Turning frame of a robot limb. Datum: z along the turning axis, 0 at the joint above; y toward the back.

- Axle: M8 × 90 countersunk bolt with lock nut, through two 608 bearings (7 wide) whose inner rings end at z = −39 and −99. Their block, 42 × 26 mm, reaches z = −108. The joint's yoke ends at z = −27 and holds the block by a plate on its front, at y = −13 when the frame stands at 0°. The frame turns from −75 to 65°.
- It carries a standard servo (case 40.4 × 20, ear holes 49.5 × 10), shaft at x = −1, y = 54, horn face down at z = −92.5. Servo and lead enter from the back. The servo's crank, 22 mm between centres, and a link to the block turn the frame; they lie between z = −92 and −108.
- Output: 28.2 mm socket, 7 deep, mouth at z = −118, flat 12.1 from the axis. Held by M3 screws, either axial at x = −5 and 11, y = 21 and 35, or radial at 0, 180 and 270°.
- Side covers screw on at x = 25 and −39, a back cover at y = 63.
- Stall: 3.2 N m about the axis; 12 across it, with the hand blocked.
- 120 a year, indoors.

The frame must stay square to the axle without relying on bolt tension, which plastic loses. So it is a C with one arm above the block and one below. Each has a 12 mm boss on an inner ring. The bearings' centres are 53 mm apart, so 12 N m becomes 226 N at each end.

Moulds don't pay for this shape at 120 a year; it is printed in PLA on its top arm. The layers then lie across the spine, its weak direction, so the spine is up to 22 × 37 mm. The 8.1 mm axle hole is drilled through both arms in one pass, for alignment.

The arms are 8.9 and 9.5 mm thick. The servo's cage is open at the back, with a way for the lead and a slot for a cable tie.

The spigot is 28 mm with a flat. Round it runs a shoulder of 17 mm radius and an 8 mm flange, so that axial screws clamp face to face and the spigot only locates. Radial pilots serve the lighter output.

The model, in build123d:

```python
"""Carrier. A C-frame whose two arms sit on the ends of the axle, so that no preload is needed to keep it square. Its flange and spigot are the output."""

import math
from build123d import *

M3_PILOT = 2.5
AXLE_HOLE = 8.1
CONE_HEAD, NUT_FLATS = {5: 3.1, 8: 4.96}, {3: 5.5, 4: 7, 5: 8, 8: 13}  # by thread: the height of an ISO 10642 head, a nut across flats
NUT_GRIP = 0.05
BORE = 8
RACE_BOSS = 12
RUN = 0.5
LEAD_IN, GAP = 0.5, 0.3
STD_L = 40.4
STD_W = 20
STD_NEAR = 10.1
STD_DOWN = 26.7
EAR_T = 2.4
STD_HOLES = [(x, y) for x in (-34.85, 14.65) for y in (-5, 5)]
STD_HORN = 16.5
STD_OUTLET = 3.5 - STD_DOWN
TIE_Z, TIE_SLOT_Y = -96, 60  # a tie on each carrier keeps its leads off the crank
BLOCK_Z = (-108, -39)
ROLL_SERVO = (-1, 54)
ROLL_HORN_Z = -92.5
ROLL_T = 6.5
OUTPUT_Z, SPIGOT_D, SPIGOT_H, SPIGOT_FLAT, NUT_Z = -118, 28, 7, 12, -110
FOOT_X, FOOT_Y, FOOT_T, FOOT_R, FOOT_RIM = -11, 41.5, 8, 17, 3  # the carrier's flange, and its shoulder round the spigot
FOOT_HOLES = [(x, y) for x in (-5, 11) for y in (21, 35)]
COLLAR_R, COLLAR_SCREWS = 21, (0, 180, 270)
CARRIER_TOP, CARRIER_BACK, CARRIER_SIDE, ARM_R, ARM_END = -29.6, 63, {1: 25, -1: -39}, 12.5, 67
SPINE_X, SPINE_Y, SPINE_WEB, SPINE_KNEE, SPINE_FOOT, CAGE_Y, CAGE_TOP = 3, 26, 17, -82, 19.5, 35, -41  # under the side covers
ARMOUR_HOLES = {1: ((54, -34), (54, -79)), -1: ((54, -45), (39.3, -70))}
SHELL_X = 21
SHELL_Z = (-45, -83)
PX = (1, 0, 0)
PY = (0, 1, 0)
PZ = (0, 0, 1)
NZ = (0, 0, -1)
ADD = Mode.ADD
CUT = Mode.SUBTRACT


def polar(r, angle, about=(0, 0)):
    return about[0] + r * math.cos(math.radians(angle)), about[1] + r * math.sin(math.radians(angle))


def spot(frame, *p):
    return (frame * Pos(*p)).position


def way_in(frame, way):
    return spot(frame, *way) - frame.position


def facing(at, z, x=None):
    return Location(Plane(tuple(at), x_dir=x, z_dir=tuple(z)))


ROLL_EAR_Z = ROLL_HORN_Z + STD_HORN
BLOCK_FOOT = ROLL_HORN_Z - ROLL_T
ROLL_SEAT = facing((*ROLL_SERVO, ROLL_EAR_Z), NZ, PX)
ROLL_NUT = Pos(0, 0, NUT_Z) * Rot(0, 0, 30)
AXLE = [((0, 0, CARRIER_TOP), PZ)]
COLLAR_SCREW_ROWS = [((*polar(COLLAR_R - 1, a), OUTPUT_Z - SPIGOT_H / 2), (*polar(1, a), 0)) for a in COLLAR_SCREWS]
FOOT_SCREWS = [((x, y, OUTPUT_Z - SPIGOT_H + 2), NZ) for x, y in FOOT_HOLES]
SHELL_SCREWS = [((SHELL_X, CARRIER_BACK + 6, z), PY) for z in SHELL_Z]


def ear_screws(seat, holes, side=1):
    """Screws through a servo's ears, from its output's side (1) or from behind (-1)."""
    return [(tuple(spot(seat, x, y, EAR_T * (side > 0))), tuple(way_in(seat, (0, 0, side)))) for x, y in holes]


def outline(points):
    """A polygon; a third number rounds that corner."""
    area = sum(p[0] * q[1] - q[0] * p[1] for p, q in zip(points, points[1:] + points[:1]))
    with BuildSketch() as s:
        Polygon(*[p[:2] for p in (points if area > 0 else points[::-1])], align=None)
        for p in points:
            if len(p) > 2:
                fillet(s.vertices().sort_by_distance((*p[:2], 0))[0], p[2])
    return s.sketch


def disc(p, r):
    with BuildSketch() as s:
        with Locations(tuple(p)):
            Circle(r)
    return s.sketch


def hexagon(flats):
    return outline([polar(flats / math.sqrt(3), 60 * k) for k in range(6)])


def arched(points):
    """A polygon in which a pair of points (through, to) is an arc."""
    with BuildSketch() as s:
        with BuildLine():
            at = points[0]
            for p in points[1:] + points[:1]:
                if isinstance(p[0], tuple):
                    ThreePointArc(at, *p)
                    at = p[1]
                else:
                    Line(at, p)
                    at = p
        make_face()
    return s.sketch


def prism(axis, start, end, sketch, mode=ADD, frame=Location()):
    """Extrudes a sketch along an axis; its two coordinates are the other axes, in order."""
    start, end = sorted((start, end))
    plane, way = {"X": (Plane.YZ.offset(start), PX), "Y": (Plane.XZ.offset(-start), PY), "Z": (Plane.XY.offset(start), PZ)}[axis]
    return extrude(frame * (plane * sketch), amount=end - start, dir=way_in(frame, way), mode=mode)


def block(x, y, z, mode=ADD, frame=Location()):
    with Locations(frame * Pos(sum(x) / 2, sum(y) / 2, sum(z) / 2)):
        Box(abs(x[1] - x[0]), abs(y[1] - y[0]), abs(z[1] - z[0]), mode=mode)


def pegs(rows, d, start, end, mode=CUT, frame=Location()):
    """Cylinders along each row's way, from start to end (negative: into the work)."""
    with Locations(*[frame * facing(*row) * Pos(0, 0, (start + end) / 2) for row in rows]):
        Cylinder(d / 2, abs(end - start), mode=mode)


def pilots(rows, length, d=M3_PILOT, frame=Location()):
    """Pilot holes for thread-forming screws of that length."""
    pegs(rows, d, 0, -length - 1, frame=frame)


def nut_pocket(frame, d, depth):
    """Runs toward -z from the nut's seat: it grips the nut there, and widens to lead it in."""
    tight, wide, grip = NUT_FLATS[d] - NUT_GRIP, NUT_FLATS[d] + 0.5, 0.4 * d
    loft([frame * Pos(0, 0, -z) * hexagon(flats) for z, flats in ((0, tight), (grip, tight), (grip + 0.8, wide), (depth, wide))], ruled=True, mode=CUT)


def lathe(points, frame=Location(), mode=ADD):
    """Revolves an outline of (radius, z) about z."""
    profile = arched(points) if any(isinstance(p[0], tuple) for p in points) else outline(points)
    revolve(frame * (Plane.XZ * profile), Axis(frame.position, way_in(frame, PZ)), mode=mode)


r, foot, left, right = SPIGOT_D / 2, OUTPUT_Z - SPIGOT_H, CARRIER_SIDE[-1], CARRIER_SIDE[1]
top_arm, low_arm, heel = BLOCK_Z[1] + RUN, BLOCK_Z[0] - RUN, ROLL_EAR_Z + STD_DOWN + GAP
with BuildPart() as carrier:
    lathe([(0, top_arm), (RACE_BOSS / 2, top_arm), (RACE_BOSS / 2 - 0.4, BLOCK_Z[1]), (0, BLOCK_Z[1])])
    prism("Z", top_arm, CARRIER_TOP, disc((0, 0), ARM_R) + outline([(-ARM_R, 0), (ARM_R, 0), (ARM_R, 18), (right, SPINE_Y + 2), (right, ARM_END, 1),
                                                                    (SPINE_X, ARM_END, 1), (SPINE_X, 45), (-ARM_R, 18, 10)]))
    prism("Y", SPINE_Y, CARRIER_BACK, outline([(SPINE_X, top_arm), (right, top_arm), (right, SPINE_KNEE), (SPINE_FOOT, OUTPUT_Z), (SPINE_X, OUTPUT_Z)]))
    prism("Z", OUTPUT_Z, low_arm, outline([(-9, 10), (r, 0), (r, 16), (SPINE_FOOT, SPINE_Y), (SPINE_X, SPINE_Y)]))
    prism("Z", OUTPUT_Z, OUTPUT_Z + FOOT_T, outline([(FOOT_X, 0), (SPINE_X, 0), (SPINE_WEB, FOOT_Y), (FOOT_X, FOOT_Y, 5)]))
    lathe([(0, BLOCK_FOOT), (RACE_BOSS / 2 - 0.4, BLOCK_FOOT), (RACE_BOSS / 2, BLOCK_FOOT - LEAD_IN), (RACE_BOSS / 2, low_arm), (r, low_arm),
           (r, OUTPUT_Z + FOOT_RIM + FOOT_R - r), (FOOT_R, OUTPUT_Z + FOOT_RIM), (FOOT_R, OUTPUT_Z), (r, OUTPUT_Z), (r, foot + LEAD_IN), (r - LEAD_IN, foot), (0, foot)])
    block((-r, r), (SPIGOT_FLAT, r), (foot, OUTPUT_Z), CUT)
    # the servo's cage is open to the back, and so is the way for its lead
    prism("Y", CAGE_Y, CARRIER_BACK, outline([(left, CAGE_TOP, 2), (SPINE_X, CAGE_TOP), (SPINE_X, ROLL_EAR_Z), (left, ROLL_EAR_Z)]))
    block((STD_NEAR - STD_L - GAP, STD_NEAR + GAP), (-STD_W, STD_W / 2 + GAP), (-STD_DOWN - GAP, 0), CUT, ROLL_SEAT)
    block((STD_NEAR, STD_NEAR + 8), (-STD_W, 4), (-STD_DOWN - GAP, STD_OUTLET + 4), CUT, ROLL_SEAT)
    prism("Y", CAGE_Y, CARRIER_BACK, outline([(-27, heel, 2), (0, heel, 2), (0, -63, 2), (-27, -63, 2)]), CUT)  # air for the servo
    prism("Z", OUTPUT_Z + FOOT_T, ROLL_EAR_Z, outline([(SPINE_X, 34), (7.5, FOOT_Y), (SPINE_X, FOOT_Y)]), CUT)  # room for ear, crank and driver
    block((SPINE_X, SPINE_WEB), (FOOT_Y, CARRIER_BACK), (OUTPUT_Z, ROLL_EAR_Z), CUT)
    prism("X", SPINE_WEB, right, outline([(CARRIER_BACK - 6, OUTPUT_Z), (CARRIER_BACK, OUTPUT_Z), (CARRIER_BACK, OUTPUT_Z + 8)]), CUT)  # and for a screw of the joint below
    block((SPINE_WEB, right), (TIE_SLOT_Y - 1.8, TIE_SLOT_Y), (TIE_Z - 1.8, TIE_Z + 1.8), CUT)
    pegs(AXLE, AXLE_HOLE, 0, foot - CARRIER_TOP)
    lathe([(0, CARRIER_TOP), (BORE / 2 + CONE_HEAD[8], CARRIER_TOP), (BORE / 2, CARRIER_TOP - CONE_HEAD[8]), (0, CARRIER_TOP - CONE_HEAD[8])], mode=CUT)
    nut_pocket(ROLL_NUT, 8, NUT_Z - foot)
    block((SPINE_WEB, right), (CARRIER_BACK - 2.5, CARRIER_BACK), (TIE_Z - 7, TIE_Z - 4), CUT)
    pegs([((ARM_R, 13, -33.5), PX), ((r, 9, -114), PX)], M3_PILOT, 0, -4)
    pegs([((right, 52, -112), PX)], M3_PILOT, 0, SPINE_WEB - right)
    pegs([((CARRIER_SIDE[side], y, z), (side, 0, 0)) for side in (1, -1) for y, z in ARMOUR_HOLES[side]], M3_PILOT, 0, -11)
    pilots(ear_screws(ROLL_SEAT, STD_HOLES), 10)
    pilots(SHELL_SCREWS, 12)
    pilots(COLLAR_SCREW_ROWS, 14)
    pilots(FOOT_SCREWS, 15)

result = carrier.part
```
